- Closes the back of an 80 mm servo motor, holds its rear bearing and carries the encoder. 60,000 a year.
- Datum: the joint face on the frame, z = 0, with z toward the encoder; x and y from the shaft axis.
- Frame: bore 75 K6, 80 mm across flats, which are 52 mm wide with R4 edges. Its corners are hollowed, R8, so that a key reaches the motor's M5 mounting screws at (±31.8, ±31.8). M4 threads at (35.5, 21.5) and every 90° from there.
- Bearing 15 x 32 x 9: from z = -7.5 to 1.5. A flat ring with M3 threads on a 41 mm circle, at 90°, 210° and 330°, clamps its outer ring from the front.
- Encoder: stands at z = 4, centres on a 25.9 mm pilot 1.2 high, and is held by M3 screws at (±30, 0).
- M3 cover screws pass at (35, -21) and every 90°.
- A lead cap's gasket, 35.6 mm wide, bridges the joint on the top flat, 40 mm above the axis.
- Bearing load: 131 N radial in service, 230 N while fitting, 222 N axial toward the encoder.

The bearing and the frame's bore must share one axis, while the rest is plate and screw holes. A380 die casting gives the ribs, bosses and outline at this volume, and only the working faces are machined.

The spigot is 74.98 mm, 0.02 under the bore, and 3 mm long. It and the bearing seat both open to the front, so one chucking can cut both. The seat is 8.85 mm deep for a 9 mm bearing, which leaves 0.15 mm proud for the ring to clamp. A 2.5 mm shoulder behind the bearing takes the 222 N.

The hub's wall is about 3 mm, with three bosses for the ring's screws, which are countersunk so that the encoder can lie flat. Six ribs, 2.4 mm wide, tie the hub to the spigot. The 26 mm bore centres the encoder. A land 38 mm wide is milled level with the frame for the lead cap's gasket, because a drafted casting edge would leave a step there.

CAD program (build123d, mm):

```python
"""Rear bracket."""

import functools
import math
from build123d import *

SQUARE = 80
LOBE = 26  # half the width of a flat
LOBE_R, HOLLOW_R = 4, 8
TIE_AT = (35.5, 21.5)  # M4 screws into the frame, in a pinwheel
COVER_SCREW_AT = (35, -21)  # M3 screws of the cover, in the other four lobes
M3_CLEAR, M4_CLEAR = 3.4, 4.5
LEAD_IN = 0.5
CAST_STOCK, CAST_DRAFT, CORE_DRAFT, ROOT_R = 0.4, 1.5, 3, 0.8
FLANGE_T = 8
NECK = 2
SPIGOT_H, SPIGOT_WALL, SPIGOT_PLAY = 3, 2.5, 0.02  # the spigot sits in the frame's K6 bore
RIB_T = 2.4
WEB_BORE = 26  # behind the bearing
FRAME_AT, FRAME_L = FLANGE_T + NECK, 89
FRAME_END = FRAME_AT + FRAME_L
STATOR_D = 75
REAR_BEARING = (15, 20.4, 32, 9)
REAR_BEARING_AT = 91.5  # like FRAME_END, measured from the motor's mounting face
RETAINER_PCD = 41
RETAINER_NIP = 0.15  # the rear bearing stands so far out of its seat, so that the retainer clamps its outer ring
BRACKET_T = 4
REAR_HUB_D, BOSS_D, BRACKET_RIBS = 38, 7, 6
SINK_D = 6.8  # for ISO 10642 M3
LAND_W = 38  # milled level with the frame, under the gasket of the power lead cap
BASE_SCREW_R = 30
MAX_Z = (Align.CENTER, Align.CENTER, Align.MAX)


def polar(radius, degrees):
    return radius * math.cos(math.radians(degrees)), radius * math.sin(math.radians(degrees))


def turned(point, degrees):
    c, s = polar(1, degrees)
    return point[0] * c - point[1] * s, point[0] * s + point[1] * c


def pinwheel(point):
    return [turned(point, 90 * k) for k in range(4)]


TIES, COVER_SCREWS = pinwheel(TIE_AT), pinwheel(COVER_SCREW_AT)
RETAINER_SCREWS = [polar(RETAINER_PCD / 2, 90 + 120 * k) for k in range(3)]
BASE_SCREWS = [(BASE_SCREW_R, 0), (-BASE_SCREW_R, 0)]


def section(points):
    """A closed half section of (radius, height) points, to be revolved about z."""
    with BuildSketch(Plane.XZ) as sketch:
        with BuildLine():
            Polyline(*points, close=True)
        make_face()
    return sketch.sketch


def outline(grow=0.0):
    """The square with hollowed corners, which lets a key reach the mounting screws."""
    with BuildSketch() as sketch:
        Rectangle(SQUARE + 2 * grow, 2 * (LOBE + grow))
        Rectangle(2 * (LOBE + grow), SQUARE + 2 * grow)
        fillet([v for v in sketch.vertices() if abs(abs(v.X) - abs(v.Y)) < 1e-6], HOLLOW_R - grow)
        fillet([v for v in sketch.vertices() if max(abs(v.X), abs(v.Y)) > SQUARE / 2 + grow - 1e-6], LOBE_R + grow)
    return sketch.sketch


def lean(height, degrees):
    return height * math.tan(math.radians(degrees))


def drafted_outline(start, height, degrees):
    """Two sections to loft between: the outline, and the same a height further on with its draft."""
    return [Pos(0, 0, start) * outline(), Pos(0, 0, start + height) * outline(-lean(height, degrees))]


BRACKET_HUB = REAR_BEARING_AT + RETAINER_NIP - FRAME_END  # the hub's face, from the bracket's joint face
BRACKET_SEAT = REAR_BEARING_AT + REAR_BEARING[3] - FRAME_END


def bracket_hub():
    """The bearing hub with the three bosses of the retainer's screws, at its root."""
    with BuildSketch() as hub:
        Circle(REAR_HUB_D / 2 + 0.3)
        with Locations(*RETAINER_SCREWS):
            Circle(BOSS_D / 2 + 0.3)
        fillet([v for v in hub.vertices() if abs(math.hypot(v.X, v.Y) - REAR_HUB_D / 2 - 0.3) < 1e-4 and abs(v.Y) > 1e-4], 1.5)
    return hub.sketch


@functools.cache
def bracket_casting():
    """The rear bracket as it leaves the die, which parts at the rim's front edge."""
    s, spigot = CAST_STOCK, STATOR_D / 2
    with BuildPart() as casting:
        loft(drafted_outline(-s, BRACKET_T + 2 * s, CAST_DRAFT), ruled=True)
        revolve(section([(spigot - SPIGOT_WALL - 0.2, -s), (spigot - SPIGOT_WALL, -SPIGOT_H), (spigot + s - 0.1, -SPIGOT_H), (spigot + s + 0.1, -s)]), Axis.Z)
        extrude(Pos(0, 0, -s) * bracket_hub(), BRACKET_HUB, taper=CORE_DRAFT - 1)
        with BuildSketch(Plane.XY.offset(-s)):  # ribs
            with PolarLocations((REAR_HUB_D / 2 + spigot) / 2 - 1, BRACKET_RIBS):
                Rectangle(spigot - REAR_HUB_D / 2, RIB_T)
        extrude(amount=s + LEAD_IN - SPIGOT_H, taper=CORE_DRAFT)
        with Locations(*[(x, y, -s) for x, y in BASE_SCREWS]):
            Cone(BOSS_D / 2 - 0.2, BOSS_D / 2, SPIGOT_H - s, align=MAX_Z)
        fillet([edge for face in casting.faces().filter_by(Plane.XY).filter_by_position(Axis.Z, -s - 0.01, 0.01 - s) if face.area < 600 and not face.inner_wires() for edge in face.edges()], ROOT_R)
        with BuildSketch(Plane.XY.offset(-s)):  # stock for the land, which also takes the gate
            with Locations((0, SQUARE / 2 + s)):
                Rectangle(LAND_W, 1.5, align=(Align.CENTER, Align.MAX))
        extrude(amount=BRACKET_T + 2 * s, taper=CAST_DRAFT)
        revolve(section([(0, BRACKET_HUB - s), (REAR_BEARING[2] / 2 - s + 0.1, BRACKET_HUB - s), (REAR_BEARING[2] / 2 - s - 0.3, BRACKET_SEAT - s), (WEB_BORE / 2 - s, BRACKET_SEAT - s),
                         (WEB_BORE / 2 - s - 0.2, BRACKET_T + s), (0, BRACKET_T + s)]), Axis.Z, mode=Mode.SUBTRACT)
    return casting.part


def bracket_bore():
    bearing, web, c = REAR_BEARING[2] / 2, WEB_BORE / 2, LEAD_IN
    return [(bearing + c, BRACKET_HUB), (bearing, BRACKET_HUB + c), (bearing, BRACKET_SEAT), (web, BRACKET_SEAT), (web, BRACKET_T - c), (web + c, BRACKET_T)]


spigot, c = (STATOR_D - SPIGOT_PLAY) / 2, LEAD_IN
with BuildPart() as bracket:
    add(bracket_casting())
    revolve(section([*bracket_bore(), (SQUARE, BRACKET_T), (SQUARE, 0), (spigot, 0), (spigot, c - SPIGOT_H), (spigot - c - 1, -SPIGOT_H - 1), (spigot - c - 1, BRACKET_HUB)]), Axis.Z, mode=Mode.INTERSECT)
    split(bisect_by=Plane.ZX.offset(SQUARE / 2), keep=Keep.BOTTOM)
    with Locations(*TIES):
        Hole(M4_CLEAR / 2)
    with Locations(*COVER_SCREWS):
        Hole(M3_CLEAR / 2)
    with Locations(*BASE_SCREWS):
        Hole(1.5)
    with Locations(*[(x, y, BRACKET_T) for x, y in RETAINER_SCREWS]):
        CounterSinkHole(M3_CLEAR / 2, SINK_D / 2, None, 90)

result = bracket.part
```
